Three axis drives per machine each need a gear to turn a reducer's torque into thrust on a rack, 180 gears a year. The reducer's shaft is 20 mm in diameter and 40 mm long, with a key 6 mm wide that stands 2.5 mm proud. Measured along the shaft from the reducer's face, its centring collar ends at 3 mm and the rack lies between 33 and 52 mm. The rack has module 1.5 and 20° straight teeth, and its pitch line runs 22.5 mm from the shaft's axis. Everything must pass through a 90 mm hole and stay clear of the rack's seat at 52 mm. Rated thrust is 1.0 kN, peak 2.5 kN, at up to 700 mm/s in both directions. Glass dust is about, and grease is applied by hand.

A pitch radius of 22.5 mm at module 1.5 gives 30 teeth and a 48 mm tip circle. The teeth are 18 mm wide, from 32 to 50 mm below the reducer's face, which leaves 2 mm over the rack's seat and 17 mm of mesh. At peak, tooth bending is 2533 / (17 × 1.5 × 0.36) = 276 MPa, so I choose C45 and induction harden the teeth against wear.

The shaft ends at 40 mm, under the teeth. A 38 mm hub therefore runs up to 8 mm from the reducer's face, to grip the shaft over 32 mm. An M6 set screw in the hub presses on the key and keeps the gear from sliding off.

The blank is turned and reamed, the keyway broached and the teeth hobbed. The teeth are 0.1 mm thinner than nominal, so they don't bind on the rack. That leaves some backlash.

The model, in CadQuery:

```python
"""Pinion. z runs along the shaft toward the reducer, whose face is at z = 12."""

import math
import cadquery as cq

MODULE = 1.5
TEETH = 30
BACKLASH = 0.1
PITCH_RADIUS, TOOTH_PITCH = MODULE * TEETH / 2, MODULE * math.pi
PINION_Z, PINION_FACE, PINION_HUB, SHAFT, KEY = (-38, 4), 18, 38, 20, 6  # the gear's span in z comes first; DIN 6885 key
SET_SCREW_Z = -8
PINION_SCREW = 6

length = PINION_Z[1] - PINION_Z[0]
start = (0, 0, PINION_Z[0])

base, tip, root = PITCH_RADIUS * math.cos(math.radians(20)), PITCH_RADIUS + MODULE, PITCH_RADIUS - 1.25 * MODULE
involute = lambda r: math.tan(math.acos(base / r)) - math.acos(base / r)
half = lambda r: (TOOTH_PITCH / 2 - BACKLASH) / (2 * PITCH_RADIUS) + involute(PITCH_RADIUS) - involute(max(r, base))
at = lambda r, a: (r * math.cos(a), r * math.sin(a))
step = 2 * math.pi / TEETH

teeth = cq.Workplane("XY", origin=start).moveTo(*at(root, -half(root)))
for a in (k * step for k in range(TEETH)):
    teeth = (
        teeth.lineTo(*at(base, a - half(base)))
        .threePointArc(at(PITCH_RADIUS, a - half(PITCH_RADIUS)), at(tip, a - half(tip)))
        .threePointArc(at(tip, a), at(tip, a + half(tip)))
        .threePointArc(at(PITCH_RADIUS, a + half(PITCH_RADIUS)), at(base, a + half(base)))
        .lineTo(*at(root, a + half(root)))
        .threePointArc(at(root, a + step / 2), at(root, a + step - half(root)))
    )
teeth = teeth.close().extrude(PINION_FACE)

hub = cq.Workplane("XY", origin=start).circle(PINION_HUB / 2).extrude(length)
keyway = cq.Workplane("XY", origin=start).box(SHAFT / 2 + 2.8, KEY, length, centered=(False, True, False))
set_screw = (
    cq.Workplane("ZY", origin=(PINION_HUB / 2, 0, SET_SCREW_Z))
    .circle(PINION_SCREW / 2)
    .extrude(7)
)

result = (
    teeth.union(hub)
    .faces(">Z")
    .workplane(origin=(0, 0, PINION_Z[1]))
    .hole(SHAFT)
    # The chamfer at the mouth of the bore.
    .faces(">Z")
    .edges(cq.selectors.RadiusNthSelector(0))
    .chamfer(0.5)
    .cut(keyway)
    .cut(set_screw)
)
```
